Seal the lid of a motor's terminal box to IP65. From the box's centre, the rim measures 100 × 70 mm outside with 8 mm corners; its walls are 3.5 mm thick and it has a 12 mm boss in each corner. M4 screws enter the bosses on a rectangle of 87 × 57 mm. The lid is 98 × 68 mm and stands on the rim by a round foot at each screw, 7.2 mm across and 1.2 high, so the gap is fixed. Electricians open the lid to wire the motor and must be able to lay the seal back in place. The box may reach 93 °C. One goes into each of 3,000 motors a year.

The rim is narrow and the gap is fixed at 1.2 mm. A 1.5 mm sheet is then squeezed by 20 %. Nitrile is cheaper than fluoroelastomer and stands 93 °C, though with little margin. The gasket is cut on a steel-rule die.

The outline is 99.4 × 69.4 mm, 0.3 mm inside the rim. The window is 93 × 63 mm and follows the walls, which leaves a band of 3.2 mm, of which the lid covers 2.5 mm.

The window's corners have a large radius of 24 mm. That fills the corners over the screw bosses and keeps about 1.8 mm of rubber on both sides of each 7.6 mm hole. The holes fit over the lid's feet, so the gasket finds its place each time the lid is closed.

The part in build123d (millimetres):

```python
"""Lid gasket."""

from build123d import *

BOX_W = 100
BOX_L = 70
BOX_CORNER = 8
BOX_WALL = 3.5
LID_SCREW_PITCH = (87, 57)
LID_GASKET = 1.5
LID_GASKET_HOLE = 7.6
LID_GASKET_OUTSIDE, LID_GASKET_WINDOW = (BOX_W - 0.6, BOX_L - 0.6, BOX_CORNER - 0.3), (BOX_W - 2 * BOX_WALL, BOX_L - 2 * BOX_WALL, 24)


def grid_of(x, y):
    return [(-x / 2, -y / 2), (x / 2, -y / 2), (x / 2, y / 2), (-x / 2, y / 2)]


with BuildPart() as gasket:
    with BuildSketch():
        RectangleRounded(*LID_GASKET_OUTSIDE)
        RectangleRounded(*LID_GASKET_WINDOW, mode=Mode.SUBTRACT)
        with Locations(*grid_of(*LID_SCREW_PITCH)):
            Circle(LID_GASKET_HOLE / 2, mode=Mode.SUBTRACT)
    extrude(amount=LID_GASKET)

result = gasket.part
```
